96 million of these disposable pipette tips are needed a year, each 53 mm long, for 5 to 300 µL. Measured down from the top face, the pipette's cone enters 7 mm; it is 4.75 mm across its end and widens 0.07 mm per mm upward. It must seal with at most 20 N, and a sleeve 7.4 mm outside pushes the tip off again. The tip hangs in a 1.2 mm plate, in a hole of 5.8 mm with a 6.2 mm mouth, without jamming; neighbours stand 9 mm away and a lid lies 8.5 mm above the plate. At 300 µL at least 5 mm of air must remain below the cone, and 50 and 100 µL must be readable from outside. It meets water, ethanol, bleach and 121 °C steam.

PP bears the steam and the chemicals, and injection moulding suits the number. Bore and body taper so that core and cavity draw straight.

The socket is 4.71 mm across where the cone's end stops, a press of 0.04 mm. Only the last millimetre of the cone seals. Above it the socket is eased by 0.04 mm, and the wall round the band is just under 0.5 mm, which keeps the force down; 13 to 19 N is expected and must be tested.

Eight ribs on the collar end 8 mm below the top and stand on the plate. They are 7.0 mm across there, while the 5.5 mm neck passes the hole freely. At 20 N their ends carry about 11 MPa. The lip is 7.4 mm across for the sleeve.

The bore opens from 0.5 mm in three cones and leaves 6.9 mm of air at 300 µL. Outside steps of 0.06 mm mark 50 and 100 µL.

The part in CadQuery (millimetres):

```python
"""Tip, upright: z = 0 is the orifice's end, and the top face is at z = 53."""

from math import pi
import cadquery as cq

LEAD_IN = 0.5
RIB_DRAFT = 0.5
TIP_L, ORIFICE, TIP_WALL = 53, 0.5, 0.35
POINT_WALL = 0.25
MOUTH, SOCKET_TAPER, SOCKET_L, SEAT = 5.2, 0.07, 10, 7  # the socket; the pipette's cone seats 7 deep with 0.04 of press
BAND, RELIEF = 1, 0.04  # the cone seals on a band above its end; higher up the socket is eased and only steadies it
COLLAR_D, COLLAR_H, NECK_D, LIP_D, LIP_H, LIP_FLARE = 6.4, 8, 5.5, 7.4, 0.4, 1
COLLAR_RIBS, COLLAR_RIB_W, COLLAR_RIB_D = 8, 0.7, 7.1  # their ends stand on the plate
MARKS, MARK_STEP = [(50, 3.0), (100, 3.7)], 0.06  # microlitres and the bore there


def tip_bore():
    """The bore as (radius, height), from the orifice to the mouth; the cones change at the marks."""
    points, held = [(ORIFICE / 2, 0)], 0
    for volume, bore in MARKS:
        (low, z), high = points[-1], bore / 2
        points.append((high, z + 3 * (volume - held) / (pi * (low ** 2 + low * high + high ** 2))))
        held = volume
    socket = [(SOCKET_L, 0), (SEAT - BAND, 0), (SEAT - BAND - LEAD_IN, RELIEF), (LEAD_IN, RELIEF), (0, 2 * LEAD_IN)]
    return points + [((MOUTH - SOCKET_TAPER * depth + wider) / 2, TIP_L - depth) for depth, wider in socket]


bore, shoulder, lip = tip_bore(), TIP_L - COLLAR_H, TIP_L - LIP_H
outside = [(ORIFICE / 2 + POINT_WALL, 0)]
for radius, z in bore[1:1 + len(MARKS)]:  # each mark is a fine step
    outside += [(radius + TIP_WALL - MARK_STEP / 2, z), (radius + TIP_WALL + MARK_STEP / 2, z)]
outside += [(bore[1 + len(MARKS)][0] + TIP_WALL + MARK_STEP / 2, TIP_L - SOCKET_L), (NECK_D / 2, shoulder),
            (COLLAR_D / 2, lip - LIP_FLARE), (LIP_D / 2, lip), (LIP_D / 2, TIP_L)]

tip = (
    cq.Workplane("XZ")
    .polyline([(0, 0), *outside, (0, TIP_L)]).close()
    .revolve(360, (0, 0, 0), (0, 1, 0))
)
rib = (
    cq.Workplane("XY", origin=(0, 0, lip))
    .rect(COLLAR_RIB_D, COLLAR_RIB_W)
    .extrude(shoulder - lip, taper=RIB_DRAFT)
)
for i in range(COLLAR_RIBS // 2):  # each runs right across and makes two ribs
    tip = tip.union(rib.rotate((0, 0, 0), (0, 0, 1), (i + 0.5) * 360 / COLLAR_RIBS))
inside = (
    cq.Workplane("XZ")
    .polyline([(0, 0), (0, TIP_L), *bore[::-1]]).close()
    .revolve(360, (0, 0, 0), (0, 1, 0))
)

result = tip.cut(inside)
```
